This lid covers a pool robot's dirt bucket and pump, in sun and chlorinated water. x across, y rearward, z from the pool floor.
- Seat: rear z 137; sides (y, z) 0,158; ±30,163; ±72,169; ±125,141; front seam (x, z) ±40,102; ±82,118; ±132,137.
- Opens 90° on a 5 mm pin, y 152, z 144. Base knuckles: x ±30, 42, 80, 92. Handle arms: ±111 to 121.
- Locking button, 28 x 17 oval, z 134, in front; closing presses it back.
- Central discharge tube, 74 mm, seated at z 208.
- Window pane: 1.5 mm thick, 104 wide, y -116 to -53. Arc pane round the tube, 85 to 107 across.
- Bucket: sides x ±132, top radius 154.5 about z 42; collar 79 across, top z 196.5, to be held down.
- Base's front wall: top z 137, y -126; in its middle the button's catch plate rises to z 146, 45 wide at z 137 and 40 at its top.
- Pump draws nearly all its water through the floor; trapped air escapes.
- 30,000 a year.

Sun decides the material. ASA keeps its colour and toughness outdoors, and it moulds into one 4 mm shell, an arch with a raised hood.

Underneath, a bulkhead at y -126 and two arched ribs stop 0.15 mm short of the base's front wall and the bucket, so the pump draws very little over the rim. Air needs the opposite: 10 mm gaps at the top of the ribs lead it to two 4 mm vents behind the hood's crest, which let a little water in while the pump runs.

Two bored cheeks just inside the handle's arms hold the hinge pin, and six open saddles between the base's knuckles rest on it. A heel on each cheek meets the base at 90°. Inside the nose, a sloped tongue pushes the button back as the lid closes.

The discharge tube stands in a dished well. A collar under it ends at z 196.8, 0.3 mm above the bucket's own, and keeps the bucket from rising. The window lies on a ledge, which gives its bond a width of nearly 3 mm.

The part in build123d (millimetres):

```python
"""Lid."""

import math
from functools import cache
from build123d import *

SHELL = 4
WALL = 3
SLIM = 0.6
SIDES = (-1, 1)
CUT, KEEP = Mode.SUBTRACT, Mode.INTERSECT
SIDE_X, SIDE_WALL = 137, 3
FLOOR_Z, RIM_Z, BUMPER_Z = 17, 137, 68
RIM_Y, BUMPER_Y = 143, 165
BUMPER_LEAN = (BUMPER_Y - RIM_Y) / (RIM_Z - BUMPER_Z)
WAVE = [(0, 158), (30, 163), (72, 169), (125, 141)]  # top edge of the flanks: valley, turn, crest, foot
NOSE = [(40, 102), (62, 106), (82, 118), (106, 131), (132, RIM_Z + 0.3)]  # seam between lid and bumper
ARCH_Z, BAND_R, WING_R = 31.5, 175, 172
LID_X, BAND_X, LID_EDGE_R = 166.5, 140, 7
HOOD = [  # angle from upright; half widths of foot and shoulder; radii of shoulder and crown; shield: half widths of foot and top, rise
    (-72, 80, 72, 174.5, 176.5, 20, 6, 0.05),
    (-60, 80, 72, 175.5, 179.5, 24, 7, 0.05),
    (-56, 80, 72, 176.0, 181.0, 26, 9, 0.8),
    (-51, 81, 72, 177.0, 182.5, 40, 22, 6.2),
    (-45, 82, 73, 178.0, 184.5, 54, 42, 7.0),
    (-38, 83, 74, 179.5, 187.0, 63, 54, 7.0),
    (-30, 87, 77, 181.0, 188.5, 69, 61, 7.0),
    (-18, 104, 94, 180.5, 189.5, 72, 64, 7.0),
    (-5, 122, 112, 180.0, 191.0, 73, 65, 6.5),
    (8, 131, 121, 180.5, 197.5, 71, 63, 4.0),
    (20, 134, 126, 180.5, 212.5, 62, 48, 0.05),
    (30, 134, 127, 180.0, 223.5, 56, 42, 0.05),
    (38, 133, 126, 178.5, 215.0, 56, 42, 0.05),
    (46, 132, 125, 176.5, 193.5, 56, 42, 0.05),
    (56, 131, 124, 174.5, 178.5, 56, 42, 0.05),
]
WELL_R, WELL_Z, WELL_DISH = 54, 208, ((55.5, 225), (80, 238))
OUTLET_R = 37
WINDOW = [(0, -116), (46, -102), (52, -80), (52, -53), (0, -65)]  # tip, lower corner, flank, upper corner, dip
PANE, WELL_PANE_R, WELL_PANE_GAP = 1.5, (42.5, 53.5), 110
BUTTON = (28, 17)
BUTTON_Z = 134
TONGUE = [(-147.6, 126), (-151.5, 111), (-158, 105)]  # the ramp inside the lid's nose that presses the button back as the lid closes
BULKHEAD_Y, SEAM = -126, 0.15  # the lid's ribs shut on the base's front wall and on the bucket's arches with this gap
HOOD_VENTS, HOOD_VENT_D = [(s * 10, 113) for s in SIDES], 4  # behind the hood's crest: they let the air out, so that the robot sinks
AIR_WAY = 10  # a gap at the top of each rib across the lid's hollow leads the air to them
HINGE_Y = 152
HINGE_Z = 144
HINGE_D = 5
KNUCKLE_R = 6.5
HINGE_SLOT_R = HINGE_D / 2 + 0.2
LID_KNUCKLES = (10, 55, 67)
CHEEK_X = (107, 110.7)
ARM_X = (111, 121)
SHROUD_Z = (163, 197)
BUCKET_X = 132.1
BUCKET_Z = FLOOR_Z + SHELL
BUCKET_ARCH_R = 165  # from ARCH_Z to the top of the bucket's arch, whose own radius is 154.5
BUCKET_RIM_Z = 136
BUCKET = [(90.3, BUCKET_Z), (93.8, 47.1), (106.7, 70.4), (121.8, 79.3), (122.6, BUCKET_RIM_Z)]  # half of the bucket's outline seen from the side, from its floor up to its rim


def lean(height, draft=SLIM):
    return height * math.tan(math.radians(draft))


def both(half):
    """A half outline and its mirror image, as one run of points."""
    return [(-u, v) for u, v in half[::-1] if u] + list(half)


def flip(point):
    return -point[0], point[1]


def polar(r, angle):
    return r * math.cos(math.radians(angle)), r * math.sin(math.radians(angle))


def figure(points, radius=0):
    """A flat face through the points; a pair of points in a list is an arc through the first to the second."""
    at, edges = points[0], []
    for step in [*points[1:], points[0]]:
        to = step[1] if isinstance(step, list) else step
        if to != at:
            edges.append(Edge.make_three_point_arc(at, step[0], to) if isinstance(step, list) else Edge.make_line(at, to))
        at = to
    face = Face(Wire(edges))
    face = face if face.normal_at().Z > 0 else Face(Wire([e.reversed() for e in edges[::-1]]))
    return face.fillet_2d(radius, face.vertices()) if radius else face


def oblong(us, vs, radius=0):
    return figure([(us[0], vs[0]), (us[1], vs[0]), (us[1], vs[1]), (us[0], vs[1])], radius)


def oval(size, at=(0, 0), angle=0):
    return Pos(*at) * Rot(0, 0, angle) * Face(Wire([Edge.make_ellipse(size[0] / 2, size[1] / 2, start_angle=a, end_angle=a + 90) for a in range(0, 360, 90)]))


def grown(face, by):
    """An outline of lines and arcs moved outward, edge for edge."""
    corners = face.outer_wire().order_edges()
    ends = [(e.position_at(0), e.position_at(0.5), e.position_at(1), e) for e in corners]
    turn = math.copysign(1, sum(a.cross(m).Z + m.cross(b).Z for a, m, b, _ in ends))
    out = lambda edge, t: edge.tangent_at(t).cross(Vector(0, 0, turn))
    mitre = lambda m, n: (m + n) * (by / (1 + m.dot(n)))
    moved = [tuple(a + mitre(out(corners[k - 1], 1), out(e, 0)))[:2] for k, (a, _, _, e) in enumerate(ends)]
    steps = [to if e.geom_type == GeomType.LINE else [tuple(m + out(e, 0.5) * by)[:2], to] for (_, m, _, e), to in zip(ends, moved[1:] + moved[:1])]
    return figure([moved[0], *steps])


def prism(face, axis, start, end, draft=0, to=None):
    """The face drawn out along an axis, narrowing by the draft or blending into a second face. Across X the face is (y, z), across Y (x, z)."""
    place = {"X": lambda v: Plane.YZ.offset(v), "Y": lambda v: Plane.XZ.offset(-v), "Z": lambda v: Plane.XY.offset(v)}[axis]
    if not draft and to is None:
        return Solid.extrude(place(start).location * face, place(end).origin - place(start).origin)
    to = to or grown(face, -lean(abs(end - start), draft))
    return Solid.make_loft([(place(v).location * f).outer_wire() for v, f in ((start, face), (end, to))], ruled=True)


def block(us, vs, axis, start, end, draft=0, radius=0):
    """A drafted pad, rib or pocket with a rectangular root."""
    (u0, u1), (v0, v1), k = sorted(us), sorted(vs), lean(abs(end - start), draft)
    tip = oblong((u0 + k, u1 - k), (v0 + k, v1 - k), radius and radius - k) if draft else None
    return prism(oblong((u0, u1), (v0, v1), radius), axis, start, end, to=tip)


def peg(d, at, axis, start, end, draft=0):
    """A boss, pin or hole, d across at its start."""
    point = lambda v: Vector({"X": (v, *at), "Y": (at[0], v, at[1]), "Z": (*at, v)}[axis])
    plane, long = Plane(point(start), z_dir=point(end) - point(start)), abs(end - start)
    return Solid.make_cone(d / 2, d / 2 - lean(long, draft), long, plane) if draft else Solid.make_cylinder(d / 2, long, plane)


def turned(profile):
    """The (radius, z) outline revolved about z."""
    return Solid.revolve(Plane.XZ.location * figure(profile), 360, Axis.Z)


def fin(face, middle, thick, z0, z1, axis="X"):
    """A rib with that outline, thick at height z0 and drafted toward z1."""
    far, tip = 400, thick / 2 - lean(abs(z1 - z0))
    wedge = figure([(middle - thick / 2, z0), (middle + thick / 2, z0), (middle + tip, z1), (middle - tip, z1)])
    if axis == "X":
        return common(prism(face, "X", middle - thick, middle + thick), prism(wedge, "Y", -far, far))
    return common(prism(face, "Y", middle - thick, middle + thick), prism(wedge, "X", -far, far))


def common(a, b):
    with BuildPart() as shared:
        add(a)
        add(b, mode=KEEP)
    return shared.part


def eased(rows, count):
    """Rows at even steps of their first size, on smooth curves that never overshoot."""
    rates = [[(v - u) / (b[0] - a[0]) for u, v in zip(a, b)] for a, b in zip(rows, rows[1:])]
    slopes = [rates[0], *([2 * p * q / (p + q) if p * q > 0 else 0 for p, q in zip(a, b)] for a, b in zip(rates, rates[1:])), rates[-1]]
    out = []
    for i in range(count):
        s = rows[0][0] + (rows[-1][0] - rows[0][0]) * i / (count - 1)
        k = max(j for j in range(len(rows) - 1) if j == 0 or rows[j][0] <= s)
        h = rows[k + 1][0] - rows[k][0]
        t = (s - rows[k][0]) / h
        out.append([(1 + 2 * t) * (1 - t) ** 2 * a + t * (1 - t) ** 2 * h * p + t * t * (3 - 2 * t) * b + t * t * (t - 1) * h * q for a, b, p, q in zip(rows[k], rows[k + 1], slopes[k], slopes[k + 1])])
    return out


def beside(points, by):
    """The run of points moved to its right by so much, with mitred corners."""
    ways = [(Vector(b) - Vector(a)).normalized() for a, b in zip(points, points[1:])]
    right = [Vector(w.Y, -w.X) for w in (ways[0], *ways, ways[-1])]
    moved = [Vector(p) + (m + n) * (by / (1 + m.dot(n))) for p, m, n in zip(points, right, right[1:])]
    return [(p.X, p.Y) for p in moved]


def bumper_y(z):
    return RIM_Y + (RIM_Z - z) * BUMPER_LEAN


def wavy(wave, drop=0):
    """A wavy top edge from rear to front, as three arcs."""
    valley, turn, crest, foot = [(y, z - drop) for y, z in wave]
    return [foot, [crest, turn], [valley, flip(turn)], [flip(crest), flip(foot)]]


def nose(drop, level):
    """What lies between the seam of lid and bumper and that level, seen from the front."""
    a, b, c, d, e = beside([(0, NOSE[0][1]), *NOSE], drop)[1:]
    end = (SIDE_X + 3, e[1])
    return figure([flip(end), flip(e), [flip(d), flip(c)], [flip(b), flip(a)], a, [b, c], [d, e], end, (end[0], level), (-end[0], level)])


def catch_plate():
    return figure(both([(26, RIM_Z - 14), (20, BUTTON_Z + 12)]), 2)


def hood_profile(row):
    """Half a hood section from the crown outward, as (x, radius)."""
    _, foot, shoulder, shoulder_r, crown_r, shield_foot, shield_top, rise = row
    dome = lambda x: crown_r - (crown_r - shoulder_r) * (x / shoulder) ** 2
    middle, buried = (shield_foot + shoulder) / 2, 4
    return [(0, crown_r + rise), (shield_top, dome(shield_top) + rise), (shield_foot, dome(shield_foot)), (middle, dome(middle)), (shoulder, shoulder_r),
            (foot + buried * (foot - shoulder) / (shoulder_r - WING_R), WING_R - buried)]


@cache
def hood(inset):
    """The hood as a loft through sections that fan out from the arch's axis."""
    rows = eased(HOOD, 33)
    profiles = [hood_profile(row) for row in rows]
    wires = []
    for k, (row, half) in enumerate(zip(rows, profiles)):
        a, b = max(k - 1, 0), min(k + 1, len(rows) - 1)
        turn = math.radians(rows[b][0] - rows[a][0])
        steep = [math.hypot(1, (q[1] - p[1]) / (r * turn)) for p, q, (_, r) in zip(profiles[a], profiles[b], half)]
        inner = beside(both(half), inset)[len(half) - 1:]
        crown, top, foot, middle, shoulder, root = [(x, r0 + (r - r0) * f) for (x, r), (_, r0), f in zip(inner, half, steep)]
        deep = (root[0] - 6, 140 - inset)
        section = figure([flip(top), [(0, crown[1]), top], foot, [middle, shoulder], root, deep, flip(deep), flip(root), flip(shoulder), [flip(middle), flip(foot)]])
        wires.append((Pos(0, 0, ARCH_Z) * Rot(90 - row[0], 0, 0) * section).outer_wire())
    return Solid.make_loft(wires)


def lid_arch(inset):
    """Wings, shoulder bands and skirts."""
    x, r, edge, low = LID_X - inset, BAND_R - inset, LID_EDGE_R - inset, 105 - inset
    bend = 1 - math.sqrt(0.5)
    half = [(BAND_X - 4 - inset / -3, WING_R - inset), (BAND_X + inset / 3, r), (x - edge, r), [(x - edge * bend, r - edge * bend), (x, r - edge)], (x + lean(r - edge - low, 2.5), low)]
    face = figure([*half, flip(half[4]), flip(half[3][1]), [flip(half[3][0]), flip(half[2])], flip(half[1]), flip(half[0])])
    return Pos(0, 0, ARCH_Z) * Solid.revolve(Rot(90 - HOOD[-1][0] - 1 - inset, 0, 0) * face, HOOD[-1][0] - HOOD[0][0] + 2 + 2 * inset, Axis.X)


def well(inset):
    """The dished hollow in which the outlet stands."""
    (r0, z0), (r1, z1) = WELL_DISH
    return turned([*beside([(0, WELL_Z), (WELL_R, WELL_Z), (r0, z0), (r1, z1)], inset), (r1 + inset, 260), (0, 260)])


@cache
def lid_skin(inset):
    with BuildPart() as skin:
        add(lid_arch(inset))
        add(hood(inset))
        add(well(inset), mode=CUT)
    return skin.part


def lid_seat(rise=0):
    """All that lies under the lid's rim: bumpers and panel tops."""
    edge = RIM_Z + 0.7 + rise
    with BuildPart() as seat:
        add(prism(nose(-0.1 - rise, 0), "Y", -230, -100))
        add(block((-230, 230), (-100, 230), "Z", 0, RIM_Z + 0.1 + rise))
        for s in SIDES:
            top = [(230, edge), (RIM_Y, edge), *wavy(WAVE, -0.6 - rise), (-RIM_Y, edge), (-230, edge)]
            add(prism(figure([(-230, 0), (230, 0), *top]), "X", s * (SIDE_X - SIDE_WALL - 0.6 - rise), s * 230))
    return seat.part


def window_outline(by):
    tip, low, side, high, dip = WINDOW
    face = grown(figure([flip(low), [tip, low], [side, high], [dip, flip(high)], [flip(side), flip(low)]]), by)
    return face.fillet_2d(4 + by / 2, face.vertices())


def well_sector(r0, r1, start, end):
    middle = (start + end) / 2
    return figure([polar(r0, start), polar(r1, start), [polar(r1, middle), polar(r1, end)], polar(r0, end), [polar(r0, middle), polar(r0, start)]])


@cache
def make_lid():
    with BuildPart() as lid:
        add(lid_skin(0))
        add(lid_seat(), mode=CUT)
        add(lid_skin(SHELL), mode=CUT)
        # window, on a ledge
        add(prism(window_outline(0), "Z", 170, 240) - hood(PANE + 0.1), mode=CUT)
        # hinge: two cheeks with a heel that stops the open lid, and six saddles on the pin; ribs under the shoulders
        heel = [(HINGE_Y + HINGE_Z - z, HINGE_Z + bumper_y(z) - HINGE_Y) for z in (130, 124)]
        cheek = figure([(128, RIM_Z + 0.5), (HINGE_Y, HINGE_Z - KNUCKLE_R + 0.1), *heel, (heel[1][0] - 0.5, HINGE_Z), (HINGE_Y + 2, HINGE_Z + 11), (110, HINGE_Z + 30)])
        r = HINGE_SLOT_R
        saddle = figure([(134, RIM_Z + 0.5), (HINGE_Y - 5.5, RIM_Z + 0.5), (HINGE_Y - r - 0.1, HINGE_Z - 3), (HINGE_Y - r, HINGE_Z), [(HINGE_Y, HINGE_Z + r), (HINGE_Y + r, HINGE_Z)], (HINGE_Y + r + 0.1, HINGE_Z - 3),
                         (HINGE_Y + KNUCKLE_R, HINGE_Z - 3), (HINGE_Y + KNUCKLE_R - 1, HINGE_Z + 4), (134, HINGE_Z + 22)])
        with BuildPart(mode=Mode.PRIVATE) as lugs:
            add([fin(cheek, s * sum(CHEEK_X) / 2, CHEEK_X[1] - CHEEK_X[0], RIM_Z, HINGE_Z + 31) for s in SIDES])
            add(peg(HINGE_D + 0.25, (HINGE_Y, HINGE_Z), "X", -ARM_X[1], ARM_X[1]), mode=CUT)
            add([fin(saddle, s * x, 2.8, RIM_Z, 170) for s in SIDES for x in LID_KNUCKLES])
            add(hood(SHELL / 2), mode=CUT)
        rib = lambda s: figure([(s * (BAND_X + u), BAND_R + v) for u, v in ((4, -2), (6.4, -2), (5.8, -10), (4.6, -10))])
        add([lugs.part, *(Pos(0, 0, ARCH_Z) * Solid.revolve(Rot(90 - 32, 0, 0) * rib(s), 64, Axis.X) for s in SIDES)])
        # a bulkhead and two arched ribs shut the room over the bucket, so that the pump draws nearly all its water through the floor
        edge, arch_x = RIM_Z + SEAM, BUCKET_X - 0.4
        with BuildPart(mode=Mode.PRIVATE) as bulkhead:
            add(fin(oblong((-arch_x, arch_x), (edge, 185)), BULKHEAD_Y, 2.8, 186, RIM_Z - 1, "Y"))
            add(prism(grown(catch_plate(), 0.3), "Y", BULKHEAD_Y - 3, BULKHEAD_Y + 3), mode=CUT)
            add(lid_skin(SHELL / 2), mode=KEEP)
        arch = (Pos(0, ARCH_Z) * Face(Wire.make_circle(WING_R - 1)) & oblong((BULKHEAD_Y, RIM_Y), (edge, 230))) - grown(bucket_side(), SEAM)
        halves = (arch.face() - oblong((-AIR_WAY / 2, AIR_WAY / 2), (edge, 230))).faces()
        add([bulkhead.part, *(fin(half, s * arch_x, WALL, ARCH_Z + WING_R, RIM_Z - 1) for s in SIDES for half in halves)])
        add(fin(figure([*TONGUE, (TONGUE[-1][0] - 1.5, TONGUE[-1][1]), (TONGUE[0][0] - 3.5, TONGUE[0][1])]), 0, WALL, TONGUE[0][1] + 1, TONGUE[-1][1] - 1))
        # openings: window, button, seat of the outlet and three lights in the well
        first, span = WELL_PANE_GAP / 2 - 90, (360 - WELL_PANE_GAP) / 3
        add([prism(window_outline(-3), "Z", 170, 240), peg(2 * OUTLET_R + 0.3, (0, 0), "Z", WELL_Z - SHELL - 1, WELL_Z + 1),
             prism(oval([d + 0.8 for d in BUTTON], (0, BUTTON_Z)), "Y", -135, -170, to=oval([d + 1.6 for d in BUTTON], (0, BUTTON_Z))),
             *(prism(well_sector(WELL_PANE_R[0] + 2, WELL_PANE_R[1] - 2, first + k * span + 3, first + (k + 1) * span - 3), "Z", WELL_Z - SHELL - 1, WELL_Z + 1) for k in range(3))], mode=CUT)
        add([peg(HOOD_VENT_D, at, "Z", WELL_Z, 240) for at in HOOD_VENTS], mode=CUT)
        # underside: a collar that keeps the bucket down, and two ribs from it to each shoulder
        under, low = WELL_Z - SHELL, SHROUD_Z[1] - 0.2
        add(turned([(OUTLET_R + 0.25, under + 1), (OUTLET_R + 3.3, under + 1), (OUTLET_R + 3.1, low), (OUTLET_R + 0.4, low)]))
        with BuildPart(mode=Mode.PRIVATE) as ribs:
            inner = lambda s: oblong((s * (OUTLET_R + 1), s * WELL_R), (under - 3, WELL_Z))
            outer = lambda s: figure([(s * (WELL_R + AIR_WAY), under - 3), (s * BAND_X, under - 3), (s * BAND_X, 230), (s * (WELL_R + AIR_WAY - 1), 230)])
            add([fin(face(s), y, 2.8, 231, under - 4, "Y") for face in (inner, outer) for s in SIDES for y in (-9, 9)])
            add(hood(SHELL / 2), mode=KEEP)
            add(well(SHELL / 2), mode=CUT)
        add(ribs.part)
    return lid.part


def bucket_side():
    """The bucket seen from the side, with its arched top."""
    return figure([*both(BUCKET), [(0, ARCH_Z + BUCKET_ARCH_R), flip(BUCKET[-1])]])


result = make_lid()
```
